**Guides one finger of a fruit gripper across its nose**
- Heights run from the back of the nose. The guide is a T-slot through the aluminium nose: 12 mm wide from 8 to 13, then 6 mm wide up to the front face at 18. It is 67 mm long, and its middle lies 13 mm beside the gripper's axis, on which the finger presses the fruit.
- Below, in the slot's 6 mm wide foot from 2 to 8, lies the rack that drives the slide. It is 32 mm long, from 28.5 inward of the gripping face to 3.5 outward, and must be fixed rigidly.
- On top sits a finger whose underside is at 18.3, with a groove 6 mm wide and 1.5 deep, and two screws 10 mm apart.
- Travel 25 mm outward from the gripper's axis, until the rack meets the 4.5 mm head of a stop screw 30.75 mm outward from that axis, measured along the guide.
- The finger is pressed with up to 91 N, 51 mm above the datum. It must not rock visibly.
- Outdoors, damp. Each gripper has two; 80 a year.

What matters here is rocking: 91 N at the finger, 46 mm above the rack that pushes, tilts the slide with 4.2 N·m. Length resists that. The slide runs from the rack's tail to 9 mm outward of the gripping face, 37.5 mm in all. With 0.04 mm of play in height, the finger can rock 0.04 / 37.5 × 41 = 0.04 mm at the fruit, 41 mm above the guide's middle.

Rocking sideways sets that play, because there the slide has only the width of its foot. With 0.12 mm of play the finger would move 0.12 / 11.8 × 41 = 0.42 mm, which shows. So the foot runs from 8.02 to 12.98, 4.96 mm high in its 5 mm slot, and the finger moves 0.04 / 11.8 × 41 = 0.14 mm.

Ordinary milling tolerances could use up 0.04 mm and jam the slide. The foot is therefore milled with stock on its underside, which is ground to leave that play in its own slot, after the nose is anodised and before the slide is blackened. The rack's designer is asked to set the rack 0.04 mm lower, from 2.08 to 8.02, so that it meets the foot; it still clears the floor at 2.

The section is a T milled from C45: a foot 11.8 mm wide and 4.96 high, and a neck 5.9 wide. The neck rises to 19.8, so it stands 1.5 mm in the finger's groove and stops the finger from twisting on its screws. C45 rusts in the damp, so the slide is blackened and must be kept in food-grade grease.

Two M3 threads take the finger. Inward of them two holes of 2.48 mm hold pressed 2.5 mm dowels for the rack, set 0.8 mm off the middle so that they meet the rack where it is solid.

The part in FreeCAD (millimetres):

```python
"""Jaw slide. x runs outward from the gripping face, y from the gripper's axis, z from the back of the nose."""

import math
import FreeCAD as App
import Part
from FreeCAD import Vector

NOSE_L = 18
GUIDE_Y = 13
SLOT_W = 6
TEE_W = 12
TEE_Z = (8, 13)
MODULE = 1
RACK_L = 32
SLIDE_END = 9
PLAY = 0.12
FOOT_PLAY = 0.04  # in height, ground to suit the slot; more would let the finger rock sideways
STROKE = 25
FINGER_GROOVE = 1.5
STOP_SCREW_X = 30.75
CAP_HEAD = {2: (3.8, 1.5), 2.5: (4.5, 2), 3: (5.5, 2.5), 4: (7, 3), 5: (8.5, 4), 6: (10, 5), 8: (13, 6)}
TIGHT = 0.02


def rod(d, z0, z1, pos):
    return Part.makeCylinder(d / 2, z1 - z0, pos + Vector(0, 0, z0))


def block(x0, x1, y0, y1, z0, z1):
    return Part.makeBox(x1 - x0, y1 - y0, z1 - z0, Vector(x0, y0, z0))


RACK_END = STOP_SCREW_X - CAP_HEAD[2.5][0] / 2 - STROKE
RACK_TAIL = RACK_END - RACK_L
JAW_PIN_D, JAW_PINS = 2.5, [Vector(-k * math.pi * MODULE, -GUIDE_Y - 0.8, 0) for k in (3.5, 7.5)]  # behind two teeth
FINGER_Z, FINGER_SCREWS = NOSE_L + 0.3, [Vector(x, -GUIDE_Y, 0) for x in (-5, 5)]


def make_jaw_slide():
    foot, top = TEE_Z[0] + FOOT_PLAY / 2, FINGER_Z + FINGER_GROOVE
    tee = block(RACK_TAIL, SLIDE_END, PLAY - TEE_W / 2, TEE_W / 2 - PLAY, foot, TEE_Z[1] - FOOT_PLAY / 2)
    stem = block(RACK_TAIL, SLIDE_END, PLAY / 2 - SLOT_W / 2, SLOT_W / 2 - PLAY / 2, foot, top)
    slide = tee.fuse(stem).removeSplitter()
    slide.translate(Vector(0, -GUIDE_Y, 0))
    bores = [rod(3, foot - 1, top + 1, p) for p in FINGER_SCREWS]
    bores += [rod(JAW_PIN_D - TIGHT, foot - 1, top + 1, p) for p in JAW_PINS]
    return slide.cut(bores)


result = make_jaw_slide()
Part.show(result)
```
